- Pulls a door latch's bolt back when a cam hub turns; 200,000 a year.
- Datum: the hub's axis at 60 mm backset. x runs away from the door's edge, y up, z across the door; mm.
- Bolt: slot 6.8 wide, floor at x -57.4. Two 2.5 pins at x -54.1, y ±6.05 take the pull.
- A 9.5 spring presses on the retractor from x -55.4 back.
- Barrel: bore 20, ending at x -27. Beyond it, side plates 6.9 apart and roofs at y ±10.3, each cut away beside the rail from x -6 to 16 to let its horn through.
- The hub sits at x 0 or 10. Its body is 14.4 across and turns between the retractor's arms. Its horns are 2.6 thick with 11.4 reach: the upper at z -3.3 to -0.7, the lower at z 0.7 to 3.3. They rest 37° from the line to the edge, tips 6.7 from it, and either rises at least 68.5°: the knob turns 73°, of which play takes up to 4.5°.
- The bolt must move 12.7, by horn against 110 N or by the strike with the horns at rest.

Two horns and two hub positions call for four teeth on one piece. Its shape is a flat fork with side lanes, which can be pressed along z without undercuts, then sintered and hardened against wear.

A 2 mm crossbar sits in the bolt's slot, with the pins in its corners. Two arms run back either side of the spring. They stay within y ±9.3 inside the barrel and step out to ±10.1 behind it, 0.2 mm under the roofs. The width is 6.4 mm.

Each arm has a 3.4 mm rail with a lane beside it for one horn. Teeth stand in the lane at x -7.8 and 2.2, one for each hub position. Their points reach y 7.35 and so pass about 0.6 mm over a resting horn when the strike pushes the bolt in.

The front flanks slope at 45°. With 110 N at the bolt a horn also lifts the rail with about 110 N, which the roof takes. The backs are steeper, 65°, so that the idle tooth carries a raised horn along.

CAD program (OpenSCAD, mm):

```openscad
/*
Retractor. Each rail has a tooth for each backset. The teeth are pointed, so that with the bolt part way out the horn catches the idle tooth or clears it.
Their backs are steep, so that the idle tooth takes a raised horn along when the strike pushes the bolt in.
*/

$fn = 96;
eps = 0.01;

BACKSET = 60;
BACKSET_STEP = 10;  // the extension case draws the hub back to the 70 backset
BARREL_T = 0.76;
PLATE_T = 0.91;
SHOULDER_Z = 2 * PLATE_T + BARREL_T;
FORK_X = SHOULDER_Z - BACKSET;
FORK_Y = 9.3;
FORK_W = 6.4;
FORK_T = 2;
RAIL_X = -26.5;
RAIL_Y = 10.1;
RAIL_W = 3.4;
LANE_X = -24.5;
TOOTH_X = -7.8;
TOOTH_Y = 7.35;
TOOTH_LAND = 0.2;
TOOTH_FLANKS = [45, 65];
PIN_D = 2.5;

tooth_h = RAIL_Y - TOOTH_Y;
front = tooth_h / tan(TOOTH_FLANKS[0]);
back = tooth_h / tan(TOOTH_FLANKS[1]);
end = TOOTH_X + BACKSET_STEP + TOOTH_LAND;

// points of a quarter arc or less, from angle a to angle b
function arc(x, y, r, a, b, n = $fn / 4) =
    [for (i = [0:n]) let (t = a + (b - a) * i / n) [x + r * cos(t), y + r * sin(t)]];

module arm_profile() {
    r = PIN_D / 2;
    polygon(concat(
        [[FORK_X, -eps], [FORK_X + FORK_T, -eps]],
        arc(FORK_X + FORK_T + r, TOOTH_Y - r, r, 180, 90),
        [[end, TOOTH_Y], [end + back, RAIL_Y], [RAIL_X + 1, RAIL_Y], [RAIL_X, FORK_Y]],
        arc(FORK_X + r, FORK_Y - r, r, 90, 180)
    ));
}

module tooth() {
    polygon([
        [0, -1], [TOOTH_LAND, -1], [TOOTH_LAND, 0],
        [TOOTH_LAND + back, tooth_h], [TOOTH_LAND + back, tooth_h + 1],
        [-front, tooth_h + 1], [-front, tooth_h], [0, 0]
    ]);
}

// lane of the horn, beside the rail
module lane() {
    difference() {
        translate([LANE_X, TOOTH_Y - eps])
            square([end - LANE_X, tooth_h + 2 * eps]);
        for (x = [TOOTH_X, TOOTH_X + BACKSET_STEP])
            translate([x, TOOTH_Y])
                tooth();
    }
}

module arm() {
    difference() {
        linear_extrude(height = FORK_W, center = true)
            arm_profile();
        translate([0, 0, FORK_W / 2 - RAIL_W - FORK_W])
            linear_extrude(height = FORK_W)
                lane();
    }
}

module fork() {
    for (a = [0, 180])
        rotate([a, 0, 0])
            arm();
}

fork();
```
